One moving part links a contactor's magnet to its three poles; this is it. Distances are from the mounting panel with the magnet open, the rest from the contactor's middle.

It carries a steel armature 112 x 44 mm, lying between 80.5 and 103.5 mm, on two 6 x 50 mm upright pins at ±27, 95 mm out. It slides 8 mm on two fixed 8 mm pins at (50, 33) and (-50, -33), whose tips are at 96 mm. A 13 mm spring round each pushes it forward at 78 mm with 127 to 194 N.

Forward, it presses three levers at 42 mm pitch, at mid-height, 148 mm out, with 65 N each, through windows 27.8 x 7.6 mm in a wall at 120.5 to 125.5 mm. Each lever bears with two 2.7 mm cheeks, 27.2 mm over both. A 4 mm rubber pad cushions its stop on that wall. At each end it drives a 7 x 4.2 mm peg at 110.5 mm, at mid-height, whose tip is 52.5 mm from the middle. The side walls are 118 mm apart. It must insulate the armature from live bolts in front. The 10 mm heads of three, 32 mm above the middle at the levers' pitch, reach back to 111.4 mm. Quantity: 5,000 a year.

Spring force acts on this part all its life, close to hot copper, so it is injection moulded in BMC, which creeps little and insulates.

The armature lies in a channel with a 5 mm web in front and 3.7 mm walls above and below, which screen it from the live bolts. Two cross pins hold it.

Three fingers, 27.2 x 7 mm at the root, reach the levers straight through the windows, so the levers load them along their length. The rubber pad sits round the middle finger, against a backing face 116.5 mm from the panel; its 4 mm fills the space to the wall.

The guide bores are blind and narrow from 8.6 mm at the mouth to about 8.1 mm, with a flare to find the pins. Closed, 2 mm remains beyond each pin's tip. A 4 mm rib runs from mid-height to each spring seat and resists creep under the spring. Flared sockets in the ends catch the side pegs.

CAD program (build123d, mm):

```python
"""Crossbar."""

from build123d import *

DRAFT, PLAY = 0.5, 0.2
FRONT = (0, -1, 0)
REAR = (0, 1, 0)
UP = (0, 0, 1)
LEFT = (-1, 0, 0)
CUT = Mode.SUBTRACT
SEAM_Y = -72.5
CELL_X = 59
PARTITION_Y = -120.5
POLE_PITCH = 42
AXIS_Y = -172
POLES = (-POLE_PITCH, 0, POLE_PITCH)
SHORT_ARM = 20
NOSE_R = 4
LEVER_X = 13.6
PIVOT_Y = AXIS_Y + SHORT_ARM
STROKE = 8
STACK = 44
STOP_PAD = (55, 36, 4)
ARMATURE_Y = SEAM_Y - STROKE
CROSSBAR_Y, RIB_Y = (ARMATURE_Y - 28, ARMATURE_Y - 23), PARTITION_Y + STOP_PAD[2]
CROSS_PIN_X, CROSS_PIN_Y, FINGER_Z = 27, -95, 3.5
ROD_X = 50
ROD_Z = 33
ROD_D = 8
SPRING_Y = (-78, -30)
RODS = ((ROD_X, ROD_Z), (-ROD_X, -ROD_Z))
CHANNEL = (CELL_X, (CROSSBAR_Y[1], ARMATURE_Y), STACK / 2 + 0.3, FRONT)
DRIVE_Y = -110.5
DRIVE_W = 7
DRIVE_T = 4.2


def feature(shape, both, mode):
    """Adds or cuts a shape, with its mirror images in the axes named by both."""
    shapes = [shape]
    for axis in both:
        shapes += [s.mirror(Plane.YZ if axis == "x" else Plane.XY) for s in shapes]
    add(shapes, mode=mode)


def block(x, y, z, way=None, mode=Mode.ADD, both=""):
    """A box over three spans (n stands for -n to n), drafted so that it narrows along way."""
    spans = [sorted(s) if isinstance(s, tuple) else (-s, s) for s in (x, y, z)]
    size, middle = Vector([b - a for a, b in spans]), Vector([(a + b) / 2 for a, b in spans])
    plane = Plane(middle, z_dir=way or UP)
    w, h, depth = (abs(size.dot(d)) for d in (plane.x_dir, plane.y_dir, plane.z_dir))
    with BuildPart(mode=Mode.PRIVATE) as box:
        with BuildSketch(Plane.XY.offset(-depth / 2)):
            Rectangle(w, h)
        extrude(amount=depth, taper=DRAFT if way else 0)
    feature(plane * box.part, both, mode)


def peg(at, d, length, way, mode=Mode.ADD, both="", draft=DRAFT):
    """A boss or hole that starts at a point."""
    with BuildPart(mode=Mode.PRIVATE) as pin:
        with BuildSketch():
            Circle(d / 2)
        extrude(amount=length, taper=draft)
    feature(Plane(at, z_dir=way) * pin.part, both, mode)


def hole(at, d, length, way, both=""):
    peg(at, d, length, way, CUT, both, draft=0)


def about(middle, half):
    return (middle - half, middle + half)


front, back = CROSSBAR_Y
end = CELL_X - 1
with BuildPart() as crossbar:
    block(end, (front, CROSS_PIN_Y + 8), STACK / 2 + 4, REAR)
    block(*CHANNEL, CUT)
    block(end, (front, RIB_Y), 6.5, FRONT)
    block((end - 7, end), (front, PARTITION_Y + 1.5), 6.5, FRONT, both="x")
    block((POLE_PITCH - STOP_PAD[0] / 2, STOP_PAD[0] / 2), (front, RIB_Y), STOP_PAD[1] / 2, FRONT, both="x")  # back the pad where barriers between the poles stiffen the wall
    for x in POLES:
        block(about(x, LEVER_X), (RIB_Y, PIVOT_Y + NOSE_R), FINGER_Z, FRONT)
    for x, z in RODS:
        peg((x, front, z), 15.8, SPRING_Y[0] - front, REAR)
        block(about(x, 6), (front, CROSS_PIN_Y + 8), about(z * 0.8, 3), REAR)
        block(about(x * 1.03, 2), (front, RIB_Y), (0, z), FRONT)  # rib against creep under the spring
        peg((x, SPRING_Y[0], z), ROD_D + 0.6, SPRING_Y[0] - front - 2.5, FRONT, CUT)
        peg((x, SPRING_Y[0], z), ROD_D + 1.8, 1.5, FRONT, CUT, draft=30)
    hole((CROSS_PIN_X, CROSS_PIN_Y, -30), 6.1, 60, UP, "x")
    block((end - 6, end), about(DRIVE_Y, (DRIVE_W + PLAY) / 2), DRIVE_T / 2 + 0.4, LEFT, CUT, "x")  # flared sockets for the side pegs
    with BuildSketch(Plane.YZ.offset(end)), Locations((DRIVE_Y, 0)):
        Rectangle(DRIVE_W + 2, DRIVE_T + 2.6)
    feature(extrude(amount=-1.2, taper=45, mode=Mode.PRIVATE), "x", CUT)

result = crossbar.part
```
